The knuckle of a linkage finger needs a bearing that keeps the finger from tilting sideways. A fixed steel axle of 3.95 mm diameter stands 5.8 mm out of a bracket's face, closed at its end by a 5 mm screw head. The finger's first bone, a 3 mm plate with a reamed 6 mm hole, lies 3 mm from that face. The bearing is pressed into the bone from the bracket's side and swings 42° with it. A rod pulls on the bone with up to 45 N, along a line 3.2 mm outside its outer face. The screw head must never clamp the bearing. Expect 10,000 swings in damp air and at 50 °C, with a film of grease; twelve bearings a year.

The pull acts about 6.5 mm to the side of the bearing's middle, so length matters more than diameter. The hub fills the 3 mm gap and goes 2.5 mm into the bone, 5.5 mm in all. With 0.05 mm of play it can tilt 0.5°; the 3 mm plate alone would allow 1°.

On the 4 mm bore the pull gives 45 / (4 × 5.5) = 2 MPa, and the sideways moment adds about 14 MPa at the ends. Free-cutting brass on greased steel bears that, and it turns quickly from bar.

The axle stands 5.8 mm out of the bracket, so 0.3 mm of end play remains and the screw seats on the axle. The seat is knurled to 6.02 mm for the 6 mm hole, and a 7 mm flange stops it at the bone's face. The bore is reamed in the same set-up as the seat, which keeps them concentric, and both its ends are chamfered by 0.1 mm.

CAD program (CadQuery, mm):

```python
"""Hub."""

import cadquery as cq

SMALL_LEAD_IN = 0.2
PIVOT_D = 4
BUSH_CHAMFER = 0.1
PRESS = 0.02
HUB_D, HUB_SEAT_L, HUB_FLANGE, HUB_L = 6, 2.5, 7, 5.5

hub = (
    cq.Workplane("XY")
    .circle((HUB_D + PRESS) / 2)
    .extrude(HUB_SEAT_L)
    .union(cq.Workplane("XY").circle(HUB_FLANGE / 2).extrude(HUB_SEAT_L - HUB_L))
    .faces(">Z")
    .edges()
    .chamfer(SMALL_LEAD_IN)
    .faces(">Z")
    .workplane()
    .hole(PIVOT_D)
    .faces("<Z or >Z")
    .edges(cq.selectors.RadiusNthSelector(0))
    .chamfer(BUSH_CHAMFER)
)

result = hub
```
